- The dark centre of a toy's eye, in another colour than the cup it sits in. The maker can't mould two colours in one piece.
- Datum: the floor of the cup's recess, which is 12.2 mm across and 2.6 mm deep. A 4 mm hole runs on from its centre.
- From behind, a peg fills that hole up to 3.0 mm below the datum.
- An eyelid covers everything more than 4.5 mm above the eye's centre. Its underside is level with the cup's front.
- Pushed in by a child's thumb; it must not fall out.
- Two per toy: 200,000 a year.

The second colour makes this a separate piece, moulded in ABS. It is a 12 mm disc, with 0.1 mm free all round in the recess.

The front is a low dome, 2.9 mm high, so it stands 0.3 mm proud of the cup and catches the light. Toward the rim it falls away: where the eyelid begins, it is about 1.9 mm high and clears the lid by about 0.7 mm.

The peg is only 2.6 mm long, because another fills the hole from behind; 0.4 mm stays free between them. Four crush ribs hold it. A 1.6 mm hole up its middle thins the one thick spot, which would otherwise sink and mark the dome.

The mould is fed at the rim, through a flat 5.4 mm above the centre. The scar lies within the disc's outline and under the lid.

The model, in build123d:

```python
"""Pupil."""

from math import acos, cos, radians, sin, tan
from build123d import *

HOLE = 4.0
DRAFT = 1.0
LEAD = 0.3
PEG_L = 4.4
CRUSH = 0.16
PIN_PLAY = 0.1  # between the peg's core, across its corners, and the hole
SHAFT = (0, 0)
PUPIL_D = 12.0


def polar(origin, radius, angle):
    return origin[0] + radius * cos(radians(angle)), origin[1] + radius * sin(radians(angle))


def filled(edges):
    face = Face(Wire(edges))
    return Sketch([face if face.normal_at().Z > 0 else -face])


def outline(*corners):
    """A face through corners (x, y), or (x, y, radius) where they are rounded."""
    runs = []
    for before, corner, after in zip(corners[-1:] + corners[:-1], corners, corners[1:] + corners[:1]):
        p = Vector(corner[:2])
        if len(corner) == 2:
            runs.append([p])
            continue
        a, b = (Vector(before[:2]) - p).normalized(), (Vector(after[:2]) - p).normalized()
        half, radius = acos(a.dot(b)) / 2, corner[2]
        runs.append([p + a * (radius / tan(half)), p + (a + b).normalized() * (radius / sin(half) - radius), p + b * (radius / tan(half))])
    edges = []
    for run, following in zip(runs, runs[1:] + runs[:1]):
        if len(run) == 3:
            edges.append(Edge.make_three_point_arc(*run))
        if (following[0] - run[-1]).length > 1e-6:
            edges.append(Edge.make_line(run[-1], following[0]))
    return filled(edges)


def circles(d, *centres):
    with BuildSketch() as sketch:
        with Locations(*centres):
            Circle(d / 2)
    return sketch.sketch


def box(x0, x1, y0, y1, radius=None):
    corner = (radius,) if radius else ()
    return outline((x0, y0, *corner), (x1, y0, *corner), (x1, y1, *corner), (x0, y1, *corner))


def prism(sketch, z0, z1, taper=DRAFT):
    """The sketch drawn from z0 to z1, narrowing on its way."""
    way, solids = Vector(0, 0, z1 - z0), []
    for face in sketch.faces():
        solid = Solid.extrude(Pos(0, 0, z0) * face, way)
        walls = [f for f in solid.faces() if abs(f.normal_at().Z) < 0.5]
        solids.append(solid.draft(walls, Plane((0, 0, z0), z_dir=way), taper) if taper else solid)
    return solids


def pad(sketch, z0, z1, taper=DRAFT):
    add(prism(sketch, z0, z1, taper))


def pocket(sketch, z0, z1, taper=DRAFT):
    add(prism(sketch, z0, z1, taper), mode=Mode.SUBTRACT)


def bore(d, z0, z1, *centres):
    pocket(circles(d, *centres), z0, z1, 0)


def turning(profile, start=(0, 0, 0), way=(0, 0, 1), mode=Mode.ADD):
    """A round feature from its half section, (radius, length along way)."""
    frame = Plane(start, z_dir=way)
    revolve(Plane(start, x_dir=frame.x_dir, z_dir=-frame.y_dir) * outline(*profile), Axis(start, way), mode=mode)


def ribbed_peg(start, way, hole=HOLE, length=PEG_L, sunk=0.0, taper=0.0):
    """A peg that a hand presses in with some 35 N: its eight-sided core is clear of the hole even at the moulding's limits, and only four ribs crush"""
    crest, core = (hole + CRUSH) / 2, (hole - PIN_PLAY) / 2
    with BuildPart() as ribbed:
        pad(outline(*[polar(SHAFT, core, 22.5 + 45 * k) for k in range(8)]), -sunk, length, taper)
        pad(outline(*[polar(SHAFT, crest, 90 * k) for k in range(4)]), -sunk, length, taper / 2)
        turning([(0, -sunk), (crest + 0.1, -sunk), (crest + 0.1, length - 3 * LEAD), (0.9 * core - LEAD / 2, length), (0, length)], mode=Mode.INTERSECT)
    add(Plane(start, z_dir=way, x_dir=(1, 0, 0) if way[2] else (0, 0, 1)) * ribbed.part)


r = PUPIL_D / 2
with BuildPart() as part:
    turning([(0, 0), (r, 0), (r - 0.05, 1), (3.4, 2.9, 9), (0, 2.9)])
    pocket(box(-r, r, r - 0.6, r + 1), 2.9, 0)  # room for the gate's scar, under the lid
    ribbed_peg((0, 0, 0), (0, 0, -1), length=2.6)
    bore(1.6, -2.6, 1.3, SHAFT)

result = part.part
```
